Please design the flag that tells a slotted photoelectric switch when a linear carriage is home. A machine has three such carriages, which makes 360 flags a year.

Use the carriage's flat end face, the middle plane of the switch's slot and the line of the fixing threads as datum. Two M3 threads in the end face lie 10 and 19 mm to the left of the slot's middle plane, seen from the switch. At home, the switch's body stands 14.5 to 21.5 mm in front of the end face and must be fully covered. Its slot is 5 mm wide, open at the top 5 mm below the thread line, with its floor 16 mm below that line. A cover runs 5 mm above the thread line. On the threads' side, a guide rail lies 7.5 to 22.5 mm from the slot's middle plane, with its top 14.5 mm below the thread line.

The carriage may overrun home by 12 mm and must not strike the switch. The flag carries no load, but it must stay straight.

The flag needs a blade along the travel and a foot across it, so it is an L of 1.5 mm DC01 sheet, laser-cut, bent once and zinc plated.

The blade reaches 22 mm from the end face, just past the switch's far side at 21.5 mm, so the beam is surely broken at home. In the 5 mm slot it has 1.75 mm free on either side. It is 16 mm high, with the screw holes 12.6 mm above its lower edge. It therefore dips 7.6 mm into the slot, stays 3.4 mm above the floor, and passes 1.6 mm under the cover. The foot is just as high and passes 14.5 − 12.6 = 1.9 mm over the guide rail.

The foot reaches 24 mm sideways and has two 3.4 mm holes, so the flag can't turn. It leaves 14.5 − 1.5 = 13 mm to the switch, enough for the 12 mm overrun. A thicker foot would eat into that last millimetre.

CAD program (CadQuery, mm):

```python
"""Home flag. x = 0 is the carriage's end face, with the switch toward -x; y = 0 is the slot's middle plane;
z = 0 is the flag's lower edge, 12.6 mm below the thread line."""

import cadquery as cq


def grid(xs, ys):
    return [(x, y) for x in xs for y in ys]


SHEET = 1.5
CLEAR = {3: 3.4, 4: 4.5, 5: 5.5, 6: 6.6, 8: 9}
FLAG_L, FLAG_W, FLAG_H, FLAG_SCREWS = 22, 24, 16, grid((10, 19), [12.6])

inner = (-SHEET, SHEET / 2)
outer = (0, -SHEET / 2)

flag = (
    cq.Workplane("XY")
    .polyline([(-FLAG_L, -SHEET / 2), outer, (0, FLAG_W), (-SHEET, FLAG_W), inner, (-FLAG_L, SHEET / 2)])
    .close()
    .extrude(FLAG_H)
    .edges("|Z").edges(cq.selectors.NearestToPointSelector((*inner, FLAG_H / 2)))
    .fillet(SHEET)
    .edges("|Z").edges(cq.selectors.NearestToPointSelector((*outer, FLAG_H / 2)))
    .fillet(2 * SHEET)
)

screws = cq.Workplane("YZ").pushPoints(FLAG_SCREWS).circle(CLEAR[3] / 2).extrude(-SHEET)

result = flag.cut(screws)
```
